Design the foot of a walking tin robot, 20,000 a year. Datum: the middle of its lower rim.
- Leg: stands on top at height 7.2, its middle 2 mm behind the datum. Two tabs, 8 wide and 0.25 thick, point down 4.4 mm to each side of that middle.
- Walking pin: a strip 0.8 thick comes down through the foot, centred 1 mm behind the datum. Where it enters the top it is 3 wide and swings 3.4 each way. It should be kept from wandering sideways.
- Sole: a 0.25 mm plate under the rim, with a notch 5.4 long in each long edge, 11 ahead and 11 behind. Beyond 14.2 ahead and behind, its toe and heel step down 0.25 to the floor, and they end at 18.8.
- The other foot's middle is 29 mm away.
- The toy's centre of mass is about 67 mm up and 0.6 behind the datum. It must not topple on a 10 degree slope, with 3 mm allowed for moving arms.

The slope sets the length: 67 × tan 10° = 11.8 mm, plus 3 for the arms and 0.6 for the offset, makes 15.4 mm behind the datum. A foot 37 mm long gives 18.5, because the sole's heel stands on the floor out to there; the folded tabs alone would reach only 13.5. At 22 mm wide, it leaves 7 mm to its neighbour.

It is a shallow box drawn from 0.25 mm tinplate, with 2 degrees of draft and 2.3 mm rounds.

- Two slots of 8.4 × 0.5 mm take the leg's tabs, which fold under the top while the bottom is still open.
- A window of 1.6 × 12 mm guides the walking pin. It leaves 0.4 mm on each face, and it is longer than the 9.8 mm that the pin sweeps there.
- Four tabs, 5 mm wide, drop from the rim through the sole's notches and fold under it for 2.5 mm. The sole goes on last, so it covers the ankle's folds.

CAD program (FreeCAD, mm):

```python
"""Foot."""

from math import cos, radians, sin, tan
import FreeCAD as App
import Part
from FreeCAD import Vector

TIN = 0.25  # shells, legs and feet: tinned DC01
FOLD_R = 0.15  # inside a folded tab or flange
TAB_PLAY = 0.4  # along each slot and notch that takes a tab
SLOT_W = 0.5  # the feet's slots for the ankle tabs
FOOT_W, FOOT_L, FOOT_TOP, FOOT_Y = 22, 37, 7.7, 2
FOOT_R, FOOT_DRAFT = 2.3, 2
FOOT_RIM = 2 * TIN  # the rim stands on the sole, and the sole on the folded tabs
SOLE_TAB_W, SOLE_TAB_Y, SOLE_TAB_L = 5, 11, 2.5
FOOT_WINDOW = (1.6, 12)  # steers the walking pin
LEG_W = 9
ANKLE_TAB_W = 8
PIN_TIP_Y = 1


def ray(radius, angle):
    return Vector(radius * cos(radians(angle)), radius * sin(radians(angle)), 0)


def tab(root, along, toward, width, lead, angle, radius, tail, tip, thick=TIN):
    """A strip that leaves its root along one direction and bends toward the other. Its tip has round corners."""
    centre = Vector(lead, thick / 2 + radius, 0)
    inner = [centre + ray(radius, f * angle - 90) for f in (0, 0.5, 1)]
    outer = [centre + ray(radius + thick, f * angle - 90) for f in (0, 0.5, 1)]
    run = ray(tail, angle)
    low, high = Vector(0, -thick / 2, 0), Vector(0, thick / 2, 0)
    wire = Part.Wire([
        Part.LineSegment(low, outer[0]).toShape(),
        Part.Arc(*outer).toShape(),
        Part.LineSegment(outer[2], outer[2] + run).toShape(),
        Part.LineSegment(outer[2] + run, inner[2] + run).toShape(),
        Part.LineSegment(inner[2] + run, inner[2]).toShape(),
        Part.Arc(inner[2], inner[1], inner[0]).toShape(),
        Part.LineSegment(inner[0], high).toShape(),
        Part.LineSegment(high, low).toShape(),
    ])
    strip = Part.Face(wire).translated(Vector(0, 0, -width / 2)).extrude(Vector(0, 0, width))
    end = (inner[2] + outer[2]) * 0.5 + run
    corners = [end + Vector(0, 0, s * width / 2) for s in (-1, 1)]
    strip = strip.makeFillet(tip, [e for e in strip.Edges
                                   if min((e.CenterOfMass - c).Length for c in corners) < 0.01])
    turn = App.Rotation(along, toward, along.cross(toward), "XYZ")
    return strip.transformed(App.Placement(root, turn).toMatrix())


def foot_form(wall):
    """Origin: the middle of the rim."""
    radius = FOOT_R - wall
    height = FOOT_TOP - FOOT_RIM - wall
    x = FOOT_W / 2 - FOOT_R + radius / cos(radians(FOOT_DRAFT))
    y = FOOT_L / 2 - FOOT_R + radius / cos(radians(FOOT_DRAFT))
    lean = height * tan(radians(FOOT_DRAFT))
    # the wedge narrows along Y, so it is stood up
    form = Part.makeWedge(-x, 0, -y, -y + lean, -x + lean, x, height, y, y - lean, x - lean)
    form = form.rotated(Vector(0, 0, 0), Vector(1, 0, 0), 90)
    return form.makeFillet(radius, [e for e in form.Edges if e.CenterOfMass.z > 0.01])


FOOT_SLOTS = [((s * (LEG_W - TIN) / 2, -FOOT_Y), (SLOT_W, ANKLE_TAB_W + TAB_PLAY)) for s in (-1, 1)] + [((0, PIN_TIP_Y - FOOT_Y), FOOT_WINDOW)]

foot = foot_form(0).cut(foot_form(TIN))

for (x, y), (w, l) in FOOT_SLOTS:
    slot = Part.makeBox(w, l, 1, Vector(x - w / 2, y - l / 2, FOOT_TOP - FOOT_RIM - 1))
    slot = slot.makeFillet(0.15, [e for e in slot.Edges if e.BoundBox.ZLength > 0.5])
    foot = foot.cut(slot)

tabs = []
for i in (-1, 1):
    down = Vector(i * sin(radians(FOOT_DRAFT)), 0, -cos(radians(FOOT_DRAFT)))
    for j in (-1, 1):  # folded under the sole
        root = Vector(i * ((FOOT_W / 2 - FOOT_R) + (FOOT_R - TIN / 2) / cos(radians(FOOT_DRAFT))), j * SOLE_TAB_Y, 0) - down * 0.2
        tabs.append(tab(root, down, down.cross(Vector(0, -i, 0)), SOLE_TAB_W,
                        0.2 + TIN - FOLD_R - 0.01, 90 + FOOT_DRAFT, FOLD_R, SOLE_TAB_L, tip=1.8))

result = foot.fuse(tabs).removeSplitter()
Part.show(result)
```
